- Where it works: it joins an actuator's rod to the lever that closes a spot welding gun.
- Lever: cast aluminium fork, 52 mm over its outer faces, with a 30 mm slot and 20 mm bores. Datum is the middle of the slot.
- Rod eye: 25 mm wide, in the slot, with a bronze bush of 20 mm bore. It swings about 32°.
- The pin must turn in the bush and not in the aluminium. A 5 mm steel peg stands 6 mm out of the fork's near face, 15.5 mm from the axis.
- Fixing it must not squeeze the fork shut.
- It goes in through a 38 mm window in the near side. Beyond the fork there is room to 50 mm from the datum, and a like window in the far side gives access to the pin's other end.
- Load: 7.2 kN, 21.6 kN at peak.
- Make 300 a year.

The fork is soft and the bush needs a hard partner, so the pin is 42CrMo4, turned, hardened and ground to 19.97 mm.

At peak each side carries 10.8 kN, about 14 mm from where the eye presses. That gives 154 N m, or some 200 MPa in bending, which hardened alloy steel bears well.

The ground length is 52.2 mm between the head and a shoulder at the far end. The washer and nut on the 12 mm stud tighten against that shoulder. The fork keeps 0.2 mm of play and can't be drawn together. The stud is 19 mm long and ends 45 mm from the middle, inside the room given.

The head is 34 mm across, so it passes the 38 mm window. Two 5.5 mm notches in its rim fit over the 5 mm peg either way round and stop the pin turning. Flats 27 mm apart take a spanner.

CAD program (FreeCAD, mm):

```python
"""Rod pin."""

import FreeCAD as App
import Part
from FreeCAD import Vector

HUB_OUT = 26
ROD_PIN_D = 20
PIN_HEAD_D, PIN_STUD, PIN_KEY_D, PIN_KEY_R = 34, 19, 5, 15.5                  # a spring pin keeps the rod pin from turning
LEAD_IN = 0.6
SLIP_FIT = 0.03


def block(xs, ys, zs):
    return Part.makeBox(abs(xs[1] - xs[0]), abs(ys[1] - ys[0]), abs(zs[1] - zs[0]),
                        Vector(min(xs), min(ys), min(zs)))


def turned(profile):
    """Revolves a profile of (diameter, z) about the z axis."""
    points = [Vector(d / 2, 0, z) for d, z in profile]
    face = Part.Face(Part.makePolygon(points + points[:1]))
    return face.revolve(Vector(0, 0, 0), Vector(0, 0, 1), 360)


def shaft_end(d, z, toward, size=LEAD_IN):
    """Two profile points: the face and the chamfer of a shaft's end at z; toward is the way its length runs."""
    return [(d - 2 * size, z), (d, z + toward * size)]


PIN_SHOULDER = -HUB_OUT - 0.2
ROD_PIN = [(0, PIN_SHOULDER - PIN_STUD), *shaft_end(12, PIN_SHOULDER - PIN_STUD, 1, 1), (12, PIN_SHOULDER),
           *shaft_end(ROD_PIN_D - SLIP_FIT, PIN_SHOULDER, 1), (ROD_PIN_D - SLIP_FIT, HUB_OUT), (PIN_HEAD_D, HUB_OUT),
           *shaft_end(PIN_HEAD_D, HUB_OUT + 6, -1)[::-1], (0, HUB_OUT + 6)]
PIN_FLATS, PIN_NOTCH = 27, PIN_KEY_D + 0.5

pin = turned(ROD_PIN)
for turn in (1, -1):
    pin = pin.cut(block((-20, 20), (turn * PIN_FLATS / 2, turn * 20), (HUB_OUT + 1, HUB_OUT + 6)))

# a notch with a round inner end, open at the rim of the head
r = PIN_NOTCH / 2
inner_low, inner_high = Vector(PIN_KEY_R, -r, HUB_OUT), Vector(PIN_KEY_R, r, HUB_OUT)
outer_low, outer_high = Vector(PIN_KEY_R + 10, -r, HUB_OUT), Vector(PIN_KEY_R + 10, r, HUB_OUT)
outline = Part.Wire([
    Part.LineSegment(outer_low, outer_high).toShape(),
    Part.LineSegment(outer_high, inner_high).toShape(),
    Part.Arc(inner_high, Vector(PIN_KEY_R - r, 0, HUB_OUT), inner_low).toShape(),
    Part.LineSegment(inner_low, outer_low).toShape(),
])
notch = Part.Face(outline).extrude(Vector(0, 0, 6))
for angle in (0, 180):
    pin = pin.cut(notch.rotated(Vector(0, 0, 0), Vector(0, 0, 1), angle))

result = pin.removeSplitter()
Part.show(result)
```
